A folding drone arm is held at any angle by friction in its hinge. This plate is the still face that one friction lining rubs on.

From the hinge pin's axis:
- It sits in a slot of the fixed fork, whose flat floor is 10.3 mm away. Opposite the floor, the moving half sweeps past at a radius of 10.3 mm. Folded through 90°, it lies 10.3 mm away at one side of the plate; at the other side, the slot's roof is 12.6 mm away, but its corner rounds down to 10 mm at the wall on the side of the pin's head.
- The pin's shank is 8 mm. Its 12 mm head, with a 0.3 mm chamfer, presses on one face with 1.6 kN.
- The lining, 20 mm outside and 10 mm inside, bears on the other face and drags with 5 N m.
- Axial room for the plate is 1.5 mm, plus 0.5 mm of travel. It must slide along the pin as the lining wears.
- It must not turn with the lining.
- Damp, -20 to 60 °C.
- Make 600 a year.

A flat profile with one hole suits laser cutting from 1.5 mm sheet. I choose 304 stainless because a rusted face would change the friction, and steel spreads the small head's force over the wider lining.

The front is a 10 mm radius, which backs the whole lining and stays inside the moving half's sweep. The back is a square heel, 20 mm wide, whose edge lies 10.25 mm from the pin: 0.05 mm from the slot's floor. If the plate tries to turn, a heel corner meets the floor. At a lever of about 9.5 mm, 5 N m gives 530 N there, and no separate key is needed. The heel's corners are rounded 0.5 mm.

The 8.3 mm hole slides freely on the pin. Under the head about 48 mm² remains, so 1.6 kN presses with 34 MPa.

The model, in CadQuery:

```python
"""Brake plate."""

import cadquery as cq

CLAMP_PLAY = 0.05
PIN_D = 8
KNUCKLE_R = 10
KNUCKLE_ROOM = 10.3
BRAKE_PLATE_T = 1.5
BRAKE_PLAY = 0.3

heel = KNUCKLE_ROOM - CLAMP_PLAY
plate = (
    cq.Workplane("XY")
    .moveTo(0, -KNUCKLE_R)
    .threePointArc((KNUCKLE_R, 0), (0, KNUCKLE_R))
    .lineTo(-heel, KNUCKLE_R)
    .lineTo(-heel, -KNUCKLE_R)
    .close()
    .extrude(BRAKE_PLATE_T)
    .edges("|Z and <X")
    .fillet(0.5)
    .faces(">Z")
    .workplane(origin=(0, 0, 0))
    .hole(PIN_D + BRAKE_PLAY)
)

result = plate
```
